- Carries a spindle motor's stator and takes away about 600 W (estimated) with 3 to 5 l/min of inhibited water and glycol, at up to 6 bar.
- Heights run rearward from a step in the housing, where the sleeve's front end rests.
- Stator core: 80.10 mm across, from 24 to 94 mm, up to 60 K above room temperature. A ring of 80.08 mm sits in front of it. The rear winding head is 69 mm across and needs 3 mm of air.
- Housing bore: 88 mm up to 18, 90 mm from 21 to 114, then 91 mm. The sleeve slides in cold from the rear.
- Coolant enters at 21 to 30 mm and leaves at 87 to 96 mm on the opposite side.
- The housing has leak grooves with weep holes at 9.5 and 105 mm. Any leak must end there, never at the winding.
- At 123 mm a carrier closes the end, with a 74.98 mm spigot and four M3 clearance holes on an 82 mm circle, at 45 degrees to the line from coolant inlet to outlet.
- 200 a year.

Heat has to cross from core to water, so I use 6061-T6, turned from tube, milled and anodised outside.

Seven ring channels, 9 mm wide, run from 21 to 96 mm and cover the whole core. Their 84 mm root leaves 2 mm of wall over the 80 mm bore. Water splits round both sides and passes each 2 mm rib through a milled gap. The six gaps alternate sides, so no channel is bypassed as long as the front gap lies opposite the inlet. The four screws would also take the sleeve half a turn round, and then the water in the first and last channels stands still. So a 1 mm dot, drilled 0.5 mm deep into the outside at 118 mm, marks the inlet side. The carrier is screwed on with the dot in sight, before the sleeve slides in.

The core is 0.10 mm tight. At 60 K the aluminium gives back 80 x 60 x 0.000011 = 0.05 mm, and half the grip remains. Hoop stress stays below 0.10 / 80 x 69,000 = 86 MPa. Behind the core the bore narrows to 75 mm: a 2.5 mm shoulder, and the winding's 3 mm of air.

O-ring grooves lie 6 mm either side of each leak groove. A 2 mm cord has 1.6 mm between groove floor and housing, a squeeze of 20%.

The outside is 87.85 and 89.8 mm, so it still slides in after anodising and the stator's swelling.

The model, in build123d:

```python
"""Cooling sleeve."""

from build123d import *

M3 = (3, 0.5)
NOSE_PLAY = 0.15
RIB_PLAY = 0.2
EDGE = 0.5
FRONT_BORE, FRONT_OD, FRONT_W = FRONT_BEARING = (35, 62, 14)
FRONT_NUT_Z = 20
NUT_T = 8
LAB_Z = FRONT_NUT_Z + NUT_T
LAB_L = 10
FRONT_Z, SPACER_L = LAB_Z + LAB_L, 8
SPACER_Z = FRONT_Z + FRONT_W
COLLAR_Z = SPACER_Z + SPACER_L + FRONT_W
STEP_Z = COLLAR_Z + 3
REAR_CARRIER_Z = 200
CORE_Z = 101
CORE_L = 70
STATOR_D = 80
SLEEVE_D, SLEEVE_NOSE_D, SLEEVE_REAR_BORE, SLEEVE_L = 90, 88, 75, REAR_CARRIER_Z - STEP_Z
CHANNELS, CHANNEL_W, CHANNEL_PITCH, CHANNEL_D, FIRST_CHANNEL = 7, 9, 11, 84, 21
CHANNEL_STARTS = [FIRST_CHANNEL + i * CHANNEL_PITCH for i in range(CHANNELS)]
RIB_GAP_Y, RIB_GAP_W = 42.5, 6
RIB_GAPS = [((-1) ** i, z + (CHANNEL_W + CHANNEL_PITCH) / 2) for i, z in enumerate(CHANNEL_STARTS[:-1])]
GLAND_W = 2.65
GLAND_DEPTH = 1.6
GLAND_SPAN = 12
LEAK_GROOVES = [(SLEEVE_NOSE_D, 9.5), (SLEEVE_D, 105)]
SLEEVE_GLANDS = [(d - 2 * GLAND_DEPTH, z + s * GLAND_SPAN / 2) for d, z in LEAK_GROOVES for s in (-1, 1)]  # root, middle
STATOR_SEAT_L = CORE_Z + CORE_L - STEP_Z
REAR_SCREWS, REAR_TAP = PolarLocations(41, 4, 45).locations, 7.5
DOT_D, DOT_DEPTH, DOT_Z = 1, 0.5, 118


def half_section(*corners):
    """The sketch of a turned shape from its (diameter, z) corners."""
    with BuildSketch(Plane.XZ) as section:
        Polygon(*[(d / 2, z) for d, z in corners], align=None)
    return section.sketch


def ring(inner, outer, z, length, mode=Mode.ADD):
    revolve(half_section((inner, z), (outer, z), (outer, z + length), (inner, z + length)), Axis.Z, mode=mode)


def rims(piece, *corners):
    """The circular edges at these (diameter, z) corners."""
    return [e for e in piece.edges().filter_by(GeomType.CIRCLE) for d, z in corners
            if abs(2 * e.radius - d) < 1e-3 and (e.arc_center - Vector(0, 0, z)).length < 1e-3]


def tapped(thread, depth):
    """A blind thread with its tap drill three pitches deeper."""
    d, pitch = thread
    Hole(d / 2, depth)
    Hole(round(d - pitch, 1) / 2, depth + 3 * pitch)


outside, nose = SLEEVE_D - RIB_PLAY, SLEEVE_NOSE_D - NOSE_PLAY  # both still slide when anodised and swollen by the stator
with BuildPart() as sleeve:
    ring(SLEEVE_REAR_BORE, nose, 0, SLEEVE_L)
    ring(SLEEVE_REAR_BORE, outside, FIRST_CHANNEL, SLEEVE_L - FIRST_CHANNEL)
    Hole(STATOR_D / 2, STATOR_SEAT_L)
    chamfer(rims(sleeve, (nose, 0), (STATOR_D, 0)), EDGE)
    for z in CHANNEL_STARTS:
        ring(CHANNEL_D, outside, z, CHANNEL_W, Mode.SUBTRACT)
    for root, z in SLEEVE_GLANDS:
        ring(root, outside, z - GLAND_W / 2, GLAND_W, Mode.SUBTRACT)
    # Gaps on alternate sides lead the coolant from each channel to the next
    with Locations([(0, side * (RIB_GAP_Y + RIB_GAP_W / 2), z) for side, z in RIB_GAPS]):
        Box(SLEEVE_D, RIB_GAP_W, RIB_GAP_W, mode=Mode.SUBTRACT)
    with Locations((0, 0, SLEEVE_L)), Locations(REAR_SCREWS):
        tapped(M3, REAR_TAP)
    # A dot on the coolant inlet's side, -y, shows which way round the sleeve goes
    with Locations(Plane.XZ.offset(SLEEVE_D / 2)), Locations((0, DOT_Z)):
        Hole(DOT_D / 2, RIB_PLAY / 2 + DOT_DEPTH)

result = sleeve.part
```
